A powered joint has to know its output angle as soon as it is switched on. The sensor sits on a circuit board at the far end of a hollow motor shaft, so a rod must carry a magnet there from the output link.

Along the joint's axis, from the inner face of the joint:

- Output link: a bore of 8.1 mm from 7 to 11, with its floor at 7. An M4 x 10 screw comes through the floor, its head bearing at 4.
- Motor shaft: bore 11 mm, ending at 114. It turns at up to 3,000 rpm while the rod turns slowly with the link.
- Magnet: 6 mm across and 2.5 thick, its foot at 111. It must be centred on the axis.
- Circuit board: underside at 115.8.

The rod carries no load but its own. 240 a year.

The rod must not disturb the magnet's field, so it is aluminium and not steel. Bright 6061-T6 bar, 8 mm thick, fits the link's bore and leaves 1.5 mm all round in the fast motor shaft. That is enough for a rod held only at one end.

It runs from the bore's floor at 7 mm to 113, so it is 106 mm long. The M4 screw pulls its square end face against the floor, and this face keeps the rod upright more than the short bore does. The thread is 10 mm deep; the screw uses 7.

At the other end a pocket, 6.1 mm wide and 2 deep, centres the magnet. The magnet stands out by 0.5 mm and ends 2.3 mm below the board.

The pocket is turned with the bar in a collet, so that it runs true to the outside. A magnet off centre would show up as an angle error.

CAD program (CadQuery, mm):

```python
"""Encoder rod. Brings the output's angle through the hollow shaft to the drive board; a pocket centres its magnet."""

import cadquery as cq

PITCH = {3: 0.5, 4: 0.7, 5: 0.8, 6: 1, 8: 1.25, 10: 1.5, 12: 1.5}
TAP_DRILL = {3: 2.5, 4: 3.3, 5: 4.2, 6: 5, 8: 6.8, 10: 8.5, 12: 10.5}
LEAD_IN = 0.5
ROD_D = 8
ROD_Z = 7
ROD_THREAD = 10
MAGNET_D = 6
MAGNET_Z = 111
MAGNET_POCKET = 2


def tap(body, face, size, depth):
    """A blind tapped hole, drilled three pitches deeper than its thread."""
    body = body.faces(face).workplane(origin=(0, 0, 0)).hole(size, depth)
    return body.faces(face).workplane(origin=(0, 0, 0)).hole(TAP_DRILL[size], depth + 3 * PITCH[size])


rod = (
    cq.Workplane("XY", origin=(0, 0, ROD_Z))
    .circle(ROD_D / 2)
    .extrude(MAGNET_Z + MAGNET_POCKET - ROD_Z)
    .edges("%CIRCLE")
    .chamfer(LEAD_IN)
    .faces(">Z")
    .workplane(origin=(0, 0, 0))
    .hole(MAGNET_D + 0.1, MAGNET_POCKET)
)
rod = tap(rod, "<Z", 4, ROD_THREAD)

result = rod
```
